The saw on a folding stand rests on a flat rectangular ring, made of two like halves that meet at its middle. Design the half. Datum: the ring's centre, x toward the closed end, y across.

- Pivots on 10 mm pins along y, at x = 268, y = ±207.
- Neighbouring legs leave the sides the room between y = 175 and 244.
- A rail lies across the top, held by vertical M8 screws at x = 240, y = ±207.
- A bracket hangs on each side by an M8 screw along y at x = 95. It lies against the outside of the tube and runs on across the middle to a like screw in the other half.
- Worst load, on both halves at once: 443 N down at one bracket screw, with an 855 N pull along that side. No yield.
- Outdoors; 30,000 a year.

One bent tube gives both sides and the closed end without corner joints. I choose S355, 32 x 1.5 mm, mandrel bent into a U with its sides on y = ±207.

The load at the bracket screw sits 173 mm from the pivot: 443 x 173 = 77 N m, or 73 MPa on 1,047 mm³, and the pull adds 6 MPa. That moment runs on to the middle, so the halves are butt welded there all round. The brackets lie over these joints, so the bead is ground flush on the outside of the tube before the ring is painted.

The bends have a 75 mm radius, 2.3 tube diameters, and the end bar lies at x = 352. The bends therefore start at x = 277, just beyond the edge of the pivot hole at 273, so every hole is in straight tube. Pivot holes are 10.5 mm and screw holes 9 mm, drilled in a jig after bending. The pivot and bracket holes run sideways, on the neutral line. The layout is symmetrical, so one piece serves as either half.

The model, in OpenSCAD:

```openscad
// Top frame half.

$fn = 96;
BEND_FN = 288;
eps = 0.01;

TUBE = 32;
BEND_R = 75;
WALL = 1.5;
M8_HOLE = 9;
TOP_Y = 207;
SHOULDER_HOLE = 10.5;
TOP_HALF = 352;
PIVOT_X = 268;
RAIL_X = 240;  // the rails lie on the frame and are bolted through it, since its thin round wall holds no thread
BRACKET_SCREW_X = 95;

// round bar along the U of the frame, its open ends longer by extra
module path(r, extra = 0) {
    for (m = [0, 1]) mirror([0, m, 0]) {
        translate([-extra, -TOP_Y, 0])
            rotate([0, 90, 0])
                cylinder(r = r, h = TOP_HALF - BEND_R + extra + eps);
        translate([TOP_HALF - BEND_R, BEND_R - TOP_Y, 0])
            rotate([0, 0, -90])
                rotate_extrude(angle = 90, $fn = BEND_FN)
                    translate([BEND_R, 0])
                        circle(r = r, $fn = 96);
    }
    translate([TOP_HALF, 0, 0])
        rotate([90, 0, 0])
            cylinder(r = r, h = 2 * (TOP_Y - BEND_R + eps), center = true);
}

module tube() {
    difference() {
        path(TUBE / 2);
        path(TUBE / 2 - WALL, extra = 1);
    }
}

// each hole along Y goes through both arms
module cross_hole(x, d) {
    translate([x, 0, 0])
        rotate([90, 0, 0])
            cylinder(d = d, h = 2 * (TOP_Y + TUBE), center = true);
}

module rail_holes() {
    for (y = [-TOP_Y, TOP_Y])
        translate([RAIL_X, y, 0])
            cylinder(d = M8_HOLE, h = 2 * TUBE, center = true);
}

difference() {
    tube();
    cross_hole(PIVOT_X, SHOULDER_HOLE);
    cross_hole(BRACKET_SCREW_X, M8_HOLE);
    rail_holes();
}
```
